- Carries a frameless motor's rotor and drives a strain wave gear's cam.
- Heights are from the motor housing's lower face, along the axis.
- Rotor ring: 26 mm bore, 31 outside, height 3.5 to 8.5, to be bonded.
- Two bearings, 10 mm bore, height 8 to 16; inner ring shoulder 11.6 mm at most.
- The bearings' fixed sleeve, 19 mm outside, hangs down to height 7 inside the rotor.
- Cam: 10 mm bore with two flats 9.1 apart from height 17.5 to 21.5. A thin M10 × 0.75 nut, 2.5 thick, clamps it on the bearings.
- The gear's turning floor begins at height 25.
- A 5 mm wire tube passes through on the axis, turning at another speed.
- 0.135 N m peak, 2,400 rpm. 1,200 a year.

The rotor sits round the bearings' sleeve, so the shaft takes the shape of a shallow bell. A 10 mm journal rises through the bearings, and a rim 26 mm across carries the rotor. A 0.8 mm lip below the rim sets the rotor's height. The recess in the bell clears the 19 mm sleeve by 1 mm at the side and 1.5 mm at the end, and leaves an 11.6 mm shoulder for the lower bearing.

The bore is 6 mm, 0.5 mm clear of the wire tube all round. Flats 9 mm apart drive the cam and still leave 1.5 mm of wall, ample for 0.135 N m. The thread starts 1 mm below the cam's top, so the nut always pulls down on it. The end at 24.3 mm stays 0.7 below the gear's floor.

I turn it from 303, which cuts cleanly. Journal, thread and rotor seat come from one set-up, because at 2,400 rpm the rotor must run true in its air gap.

The model, in CadQuery:

```python
"""Rotor shaft. A hollow shaft; its bell carries the rotor round the quill, and two flats drive the wave generator."""

import cadquery as cq

RUN = 0.05
LEAD_IN = 0.3
LOCKNUT_T = 2.5
PLATE_T = 14
EDGE_BREAK = 0.5
CUP_FLOOR = 4
STATOR_AT = 3.5
ROTOR_D, ROTOR_BORE, BELL_BORE, BELL_T, BELL_LIP = 31, 26, 21, 2, 0.8
PLATE_PILOT_H = 2
ROTOR_BEARING, ROTOR_BEARING_SHOULDERS = (10, 15, 4), (11.6, 13.6)  # 6700; shoulders for its inner and outer ring
ROTOR_SHAFT_BORE = 6
ROTOR_SHAFT_AF = 9
SPLINE_H = 4.5
SPLINE_SEAT = 1
FLEX_H = 11
BEARINGS_AT = PLATE_T + PLATE_PILOT_H - 2 * ROTOR_BEARING[2]
SPLINE_AT = PLATE_T + CUP_FLOOR - SPLINE_SEAT


def turned(profile):
    """Revolves (radius, z) about z; the profile is closed along the axis."""
    points = [(0, profile[0][1]), *profile, (0, profile[-1][1])]
    return cq.Workplane("XZ").polyline(points).close().revolve(360, (0, 0), (0, 1))


def rotor_shaft_profile():
    """From the lip under the rotor up to the thread's end."""
    lip, seat, journal = ROTOR_BORE / 2 + BELL_LIP, (ROTOR_BORE - RUN) / 2, ROTOR_BEARING[0] / 2
    top = SPLINE_AT + SPLINE_H + LOCKNUT_T + LEAD_IN
    return [
        (lip, STATOR_AT - BELL_LIP),
        (lip, STATOR_AT),
        (seat, STATOR_AT),
        (seat, BEARINGS_AT),
        (journal, BEARINGS_AT),
        (journal, top - EDGE_BREAK),
        (journal - EDGE_BREAK, top),
    ]


bell_groove = (
    cq.Workplane("XY", origin=(0, 0, STATOR_AT + BELL_T))
    .circle(BELL_BORE / 2)
    .circle(ROTOR_BEARING_SHOULDERS[0] / 2)
    .extrude(BEARINGS_AT - STATOR_AT - BELL_T)
)

flats = (
    cq.Workplane("XY", origin=(0, 0, SPLINE_AT))
    .rarray(ROTOR_SHAFT_AF + ROTOR_D, 1, 2, 1)
    .box(ROTOR_D, ROTOR_D, FLEX_H, centered=(True, True, False))
)

shaft = (
    turned(rotor_shaft_profile())
    .cut(bell_groove)
    .faces(">Z")
    .workplane(origin=(0, 0, 0))
    .hole(ROTOR_SHAFT_BORE)
    .cut(flats)
)

result = shaft
```
